The stator of a small servo motor is a wound star of twelve teeth inside a closed yoke, and this is one sheet of that yoke. It carries the flux from tooth to tooth and holds the star in the housing.

Requirements:
- The star has 64 sheets, 0.5 mm thick, and each gets one yoke sheet of the same thickness.
- The teeth are 4.4 mm wide, every 30°, and measure 50.66 mm over their tips. After winding, the star is pressed in along the axis and may not turn under 1.91 N m.
- The housing's bore is 54.0 mm; the finished yoke must sit tight in it, hot and cold, without screws.
- The flux alternates at 200 Hz at rated speed and 333 Hz at top speed, so the sheets must be insulated from each other.
- The sheets must line up when stacked.
- 3,200,000 a year.

Over three million identical sheets call for a progressive die. M400-50A in 0.5 mm keeps the iron loss moderate at 200 Hz, and phosphate insulates the sheets before they are bonded into a pack.

The outside is 54.1 mm, 0.1 mm over the housing's bore, for a shrink fit in the heated housing. The bore is 49.2 mm, with twelve notches 0.7 mm deep and 4.4 mm wide that take the tooth tips. They key the star against turning. Across the notches the sheet measures 50.6 mm, so the tips are pressed by 0.06 mm and no real gap breaks the flux path.

Between teeth the ring is 2.45 mm wide. The fluxes of neighbouring teeth are a third of a period apart, so it carries up to 1/√3, or 0.58, of a tooth's peak flux. At the teeth's flux density that takes 4.4 / √3 = 2.54 mm, so the yoke runs 4% denser than the teeth and is, by that little, the bottleneck.

Three round notches in the rim, 1.2 mm across, line up the stack. They sit behind teeth, where the flux parts to both sides and little runs round the ring.

The part in build123d (millimetres):

```python
"""Yoke lamination."""

from math import cos, hypot, radians, sin
from build123d import *

FRAME = 60
HALF = FRAME / 2
SLOTS = 12
SHEET = 0.5
SLOT_ANGLE = 360 / SLOTS
STATOR_D, STATOR_BORE, SHRINK_FIT = 54, 29, 0.1  # full heat takes 0.04 of the fit
TOOTH_W = 4.4
SLOT_R = 1.6
BRIDGE = 0.5  # joins the teeth and shuts each slot toward the rotor
STAR_D = 50.6
YOKE_BORE = 49.2
YOKE_NOTCH_R = 0.25
STACKING_NOTCH, STACKING_NOTCHES = 1.2, 3


def outline(corners, plane=Plane.XY):
    with BuildSketch(plane) as sketch:
        with BuildLine():
            Polyline([c[:2] for c in corners], close=True)
        make_face()
        for x, y, radius in (c for c in corners if len(c) == 3):
            fillet(sketch.vertices().sort_by_distance((x, y, 0))[0], radius)
    return sketch.sketch


def ring(outside, bore, z=0):
    with BuildSketch(Plane.XY.offset(z)) as sketch:
        Circle(outside / 2)
        Circle(bore / 2, mode=Mode.SUBTRACT)
    return sketch.sketch


def slot(floor, radius, inset=0):
    """One slot about the x axis, open to the outside; inset moves its walls into it."""
    a = radians(SLOT_ANGLE / 2)
    near, far = ((x, (x * sin(a) - TOOTH_W / 2 - inset) / cos(a)) for x in (floor + inset, HALF))
    return outline([(near[0], -near[1], radius - inset), (far[0], -far[1]), far, (*near, radius - inset)])


def star(outside, corner):
    gap = slot(STATOR_BORE / 2 + BRIDGE, SLOT_R)
    with BuildSketch() as sketch:
        Circle(outside / 2)
        with PolarLocations(0, SLOTS, SLOT_ANGLE / 2):
            add(gap, mode=Mode.SUBTRACT)
        fillet(sketch.vertices().filter_by(lambda v: hypot(v.X, v.Y) > YOKE_BORE / 2), corner)
    return sketch.sketch


with BuildPart() as sheet:
    with BuildSketch():
        add(ring(STATOR_D + SHRINK_FIT, YOKE_BORE))
        add(star(STAR_D, YOKE_NOTCH_R), mode=Mode.SUBTRACT)
        with PolarLocations(STATOR_D / 2, STACKING_NOTCHES):
            Circle(STACKING_NOTCH / 2, mode=Mode.SUBTRACT)
    extrude(amount=SHEET)

result = sheet.part
```
